This is the fastest reduction gear of a small servo: at about 3,200 rpm on 6 V it takes the motor's drive and passes on up to 12 mN m. It spins on a fixed 1.2 mm pin; heights are from its underside. A 7-tooth motor pinion of module 0.3 turns 6.0 mm away, from -0.3 to 1.0, and on the same side a 26-tooth wheel of module 0.4 turns 6.6 mm away, from 2.25 to 3.25 (both 20°, with profile shifts of +0.4 and -0.5 modules in that order). A fixed deck lies at -0.15, with a boss round the pin 2.5 mm across that rises to 0.4, and a slower gear rests on this one at 3.45. It must be lowered past fixed parts 5.28 mm from the pin's axis. Make it for 200,000 servos a year, one in each.

At 6.0 mm and module 0.3 the mesh has 40 teeth, so the wheel has 33; at 6.6 mm and module 0.4 the pinion has 7. A negative shift keeps the wheel's tip radius to 5.13 mm, inside the 5.28 mm limit. The gear is moulded in glass-filled nylon.

The pinion's mate starts at 2.25 mm, well above the 1.0 mm wheel. The space between is used: a solid hub of 2 mm radius and 0.95 high backs the ends of the pinion's small teeth.

The deck is only 0.15 mm below, so gate marks must be sunk. The web is dished up by 0.35 mm, which allows a relief 0.5 mm deep for three pin gates and still leaves 0.85 mm of web. A recess 2.8 mm across takes the boss, on which the gear rests. A collar 2.1 mm across carries the slower gear at a small rubbing radius.

The model, in build123d:

```python
"""First gear."""

import math
from collections import namedtuple
from build123d import *

DRAFT = 0.5
INSIDE_R = 0.25
LEAD_IN = 0.2
Gear = namedtuple("Gear", "module teeth shift addendum dedendum thinning")
WHEEL_1 = Gear(0.3, 33, -0.4, 1, 1.2, 0.15)
PINION_1 = Gear(0.4, 7, 0.5, 0.85, 1.2, 0)
PRESSURE_ANGLE = 20
DECK_TOP = 18
END_PLAY = 0.15
GEAR_1_Z = DECK_TOP + END_PLAY
GEAR_2_Z = 20.4
GEAR_3_Z = 21.6
WHEEL_1_H = 1
GEAR_1_H = GEAR_3_Z - GEAR_1_Z
HUB_1_R, HUB_1_H = 2, GEAR_2_Z - 2 * END_PLAY - GEAR_1_Z - WHEEL_1_H  # the first pinion is solid below its mate, which backs its teeth
COLLAR_D, COLLAR_H = 2.1, 0.1  # thrust collar on top, which carries the slower gear
WEB_1 = (2, 3.5, 0.5)
DISH_1_R, DISH_1_H = 4.2, 0.35  # the first wheel's web is dished upward, so that its gates lie well clear of the deck
SEAT_H = 0.4
SEAT_ROOM_D = 2.8
PIN_D = 1.2
GEAR_PLAY = 0.04
GEAR_BORE = PIN_D + GEAR_PLAY


def polar(r, angle):
    return r * math.cos(math.radians(angle)), r * math.sin(math.radians(angle))


def at(z, sketch):
    return Pos(0, 0, z) * sketch


def discs(d, *places):
    with BuildSketch() as sketch:
        with Locations(*places):
            Circle(d / 2)
    return sketch.sketch


def tip_radius(gear):
    return gear.module * (gear.teeth / 2 + gear.shift + gear.addendum)


def teeth(gear, toward):
    """Involute teeth with round roots. A wheel has a tooth, a pinion a gap, in the direction of its mate."""
    module, count, shift, _, dedendum, thinning = gear
    alpha, step = math.radians(PRESSURE_ANGLE), 360 / count
    base, tip, root = module * count / 2 * math.cos(alpha), tip_radius(gear), module * (count / 2 + shift - dedendum)
    start = max(base, root + 0.25 * module)
    involute = lambda a: math.tan(a) - a
    half = lambda r: math.degrees((math.pi / 2 + 2 * shift * math.tan(alpha) - thinning) / count + involute(alpha) - involute(math.acos(base / r)))
    radii = [start + (tip - start) * share for share in (0, 0.15, 0.4, 0.7, 1)]
    edges = []
    for k in range(count):
        a = toward + step * (k + (0.5 if shift > 0 else 0))
        edges += [
            Edge.make_spline([polar(r, a - half(r)) for r in radii]),
            Edge.make_three_point_arc(polar(tip, a - half(tip)), polar(tip, a), polar(tip, a + half(tip))),
            Edge.make_spline([polar(r, a + half(r)) for r in reversed(radii)]),
            Edge.make_three_point_arc(polar(start, a + half(start)), polar(root, a + step / 2), polar(start, a + step - half(start))),
        ]
    return Face(Wire(edges))


def relief(inner, outer, depth):
    """The section of a drafted, round-cornered groove in the underside of a gear."""
    with BuildSketch() as section:
        Polygon((inner, 0), (outer, 0), (outer - 0.15, depth), (inner + 0.15, depth), align=None)
        fillet(section.vertices().group_by(Axis.Y)[-1], INSIDE_R)
    return section.sketch


wheel = WHEEL_1
pinion = PINION_1
toward = (180, 180)
wheel_h = WHEEL_1_H
height = GEAR_1_H
web = WEB_1
seat = True
hubs = [(DISH_1_R, DISH_1_H), (HUB_1_R, HUB_1_H)]

with BuildPart() as gear:
    extrude(teeth(wheel, toward[0]), amount=wheel_h)
    extrude(at(wheel_h, teeth(pinion, toward[1])), amount=height - wheel_h - COLLAR_H)
    for hub_r, hub_h in hubs:
        extrude(at(wheel_h, discs(2 * hub_r, (0, 0))), amount=hub_h, taper=DRAFT)
    extrude(at(height - COLLAR_H, discs(COLLAR_D, (0, 0))), amount=COLLAR_H)
    with BuildSketch(Plane.XZ):
        r, foot = GEAR_BORE / 2, SEAT_H if seat else 0
        mouth = [(SEAT_ROOM_D / 2 + 0.05, 0), (SEAT_ROOM_D / 2, foot)] if seat else []
        Polygon((0, 0), *mouth, (r + LEAD_IN, foot), (r, foot + LEAD_IN), (r, height), (0, height), align=None)
        add(relief(*web))
    revolve(axis=Axis.Z, mode=Mode.SUBTRACT)

result = gear.part
```
